- Under a greased gear case, it carries the lower bearing of a hollow centre gear and seals the case against a tube that turns inside that gear.
- Datum: the underside of the case's cover; up is positive.
- Cover: 22 thick, with a 90 mm bore, a 2.5 mm O-ring sunk round the bore's lower edge, and four M6 threads at 54 radius, 45° off the axes.
- Ball bearing 60 × 78 × 10, its upper face at +22.
- Tube: 50 diameter, ending at −13. Radial shaft seal 50 × 72 × 8.
- Load: about 630 N radial at peak motor torque, and the gear's weight.
- It is fitted from below. The case tilts to any angle up to 135°.
- 300 a year.

Bearing, seal and cover bore must share one axis, or the gear runs out and the lip leaks. I therefore put all three seats in one turned piece and cut them in a single chucking. It is C45, from heavy tube, as most of the middle is air.

The pilot is 89.96 mm across and fills the cover's 22 mm. The bearing seat, 78 mm by 10 deep, opens at its top, which leaves a 6 mm wall; 630 N is little for that. Below it the bore steps in to 72 mm, so the bearing rests on a 2.5 mm shoulder and the seal passes through the bearing seat on its way down.

A 2 mm floor with a 54 mm hole stops the seal and clears the tube by 2 mm all round. The flange is 122 mm across and 10 mm thick, takes four M6 screws and presses on the O-ring. It ends 3 mm above the tube's end.

The model, in OpenSCAD:

```openscad
// Seal housing. The datum, the underside of the case's cover, lies at z = -94; up is +z.

$fn = 192;
eps = 0.5;

PLAY = 0.04;
CLEAR_M6 = 6.6;
GEAR_FACE_Z = -72;
CENTRE_BEARING = [60, 78, 10];
COVER_Z = -94;
COVER_BORE_R = 45;
SEAL_FLANGE_R = 61;
SEAL_BOLT_R = 54;
SEAL_Z = COVER_Z - 10;
LIP_SEAL = [50, 72, 8];
TUBE_R = 25;

CENTRE_BEARING_Z = GEAR_FACE_Z - CENTRE_BEARING[2];
SPIGOT_R = COVER_BORE_R - PLAY / 2;
BEARING_R = CENTRE_BEARING[1] / 2;
LIP_SEAL_R = LIP_SEAL[1] / 2;

// Half of the turned piece, as points [radius, z]
SEAL_HOUSING_SECTION = [
    [TUBE_R + 2, SEAL_Z],
    [SEAL_FLANGE_R - 1, SEAL_Z],
    [SEAL_FLANGE_R, SEAL_Z + 1],
    [SEAL_FLANGE_R, COVER_Z - 0.5],
    [SEAL_FLANGE_R - 0.5, COVER_Z],
    [SPIGOT_R, COVER_Z],
    [SPIGOT_R, GEAR_FACE_Z - 1],
    [SPIGOT_R - 1, GEAR_FACE_Z],
    [BEARING_R + 0.5, GEAR_FACE_Z],
    [BEARING_R, GEAR_FACE_Z - 0.5],
    [BEARING_R, CENTRE_BEARING_Z],
    [LIP_SEAL_R + 0.5, CENTRE_BEARING_Z],
    [LIP_SEAL_R, CENTRE_BEARING_Z - 0.5],
    [LIP_SEAL_R, SEAL_Z + 2],
    [TUBE_R + 2, SEAL_Z + 2]
];

module seal_flange_holes() {
    for (a = [45 : 90 : 315])
        rotate([0, 0, a])
            translate([SEAL_BOLT_R, 0, SEAL_Z - eps])
                cylinder(d = CLEAR_M6, h = COVER_Z - SEAL_Z + 2 * eps);
}

module housing() {
    difference() {
        rotate_extrude()
            polygon(SEAL_HOUSING_SECTION);
        seal_flange_holes();
    }
}

housing();
```
